Between two belt stages in the robot's arm sits an intermediate shaft. It runs in two 6000 bearings (10 x 26 x 8 mm) that lie face to face in a housing, and carries two pulleys above them.

Call the top of the upper bearing zero. The small pulley starts at 3 mm and is 20 mm long; the large one sits on it, with 8.5 mm of hub. Both have 10 H7 bores and keyways 3 mm wide, 1.4 mm deep. An end washer, 14 mm across, presses on the large one. Belt pull is up to 190 N at 13 mm and 80 N at 28.5 mm, in opposite directions, and 2.3 N m passes from one pulley to the other, reversing constantly. No play is allowed. The shaft must be held endwise on its bearings, and come out again for service.

Reversing torque without play means both pulleys are clamped as well as keyed. A 14 mm collar, 3 mm high, sits on the upper bearing and the pulleys stack on it. The shaft ends at 31 mm, 0.5 mm short of the stack's 31.5, so the M4 end screw presses the pulleys and not the shaft.

One 3 mm key, 22 mm long, serves both. In the large hub it has about 4 mm of full length: 2.3 N m / 5 mm = 460 N, or some 95 MPa.

Bending is small. The upper belt alone gives 80 N x 25.5 mm at the step, about 21 MPa. I turn it from C45 and blacken it. The journal is ground to 10.01 mm for a light press in the bearings; the pulley end is 9.98 mm, so they slide on. A circlip groove lies 16 mm down, under the second bearing.

CAD program (OpenSCAD, mm):

```openscad
// Idler shaft. Its end screw clamps both pulleys on the collar; z = 0 is the shoulder on the bearings.

$fn = 96;
eps = 0.01;

PITCH = 0.7;  // M4
LEAD_IN = 0.5;
FRAME_TOP = 45;
J4_SECOND_Z = 53;
BELT_PLAY = 0.5;
IDLER_PINION_FLANGE_H = 2;
IDLER_BEARING = [10, 26, 8];
HOUSING_FLANGE_H = 4.5;
HOUSING_LIP = [22, 2];
SHAFT_CLIP = [9.6, 1.1];
IDLER_SHAFT_Z = FRAME_TOP + HOUSING_FLANGE_H - HOUSING_LIP[1];  // its shoulder on the upper bearing
IDLER_COLLAR = [14, J4_SECOND_Z - BELT_PLAY - IDLER_PINION_FLANGE_H - IDLER_SHAFT_Z];
IDLER_TAIL = 19;
IDLER_TOP = 31;
IDLER_END_THREAD = 11.2;
IDLER_KEY = [3, 22, 17.5, 1.8];  // DIN 6885 A: width, length, z of its middle, depth

journal = (IDLER_BEARING[0] + 0.01) / 2;
stub = (IDLER_BEARING[0] - 0.02) / 2;
collar = IDLER_COLLAR[0] / 2;
c = LEAD_IN;
clip = -2 * IDLER_BEARING[2];
shoulder = IDLER_COLLAR[1];

// Blind thread down from the face z; the core hole runs 1.6 pitches further.
module tapped(size, pitch, z, depth) {
    core_depth = depth + 1.6 * pitch;
    translate([0, 0, z - depth])
        cylinder(d = size, h = depth + eps);
    translate([0, 0, z - core_depth])
        cylinder(d = size - pitch, h = core_depth + eps);
}

module ring_groove(inner, outer, z0, z1) {
    rotate_extrude()
        translate([inner / 2, z0])
            square([(outer - inner) / 2, z1 - z0]);
}

module keyway(key, shaft) {
    travel = (key[1] - key[0]) / 2;
    hull()
        for (side = [-1, 1])
            translate([shaft / 2 - key[3], 0, key[2] + side * travel])
                rotate([0, 90, 0])
                    cylinder(d = key[0], h = key[3] + eps);
}

difference() {
    rotate_extrude()
        polygon([
            [0, -IDLER_TAIL],
            [journal - c, -IDLER_TAIL],
            [journal, c - IDLER_TAIL],
            [journal, 0],
            [collar, 0],
            [collar, shoulder],
            [stub, shoulder],
            [stub, IDLER_TOP - c],
            [stub - c, IDLER_TOP],
            [0, IDLER_TOP]
        ]);
    ring_groove(SHAFT_CLIP[0], IDLER_COLLAR[0], clip - SHAFT_CLIP[1], clip);
    keyway(IDLER_KEY, IDLER_BEARING[0]);
    tapped(4, PITCH, IDLER_TOP, IDLER_END_THREAD);
}
```
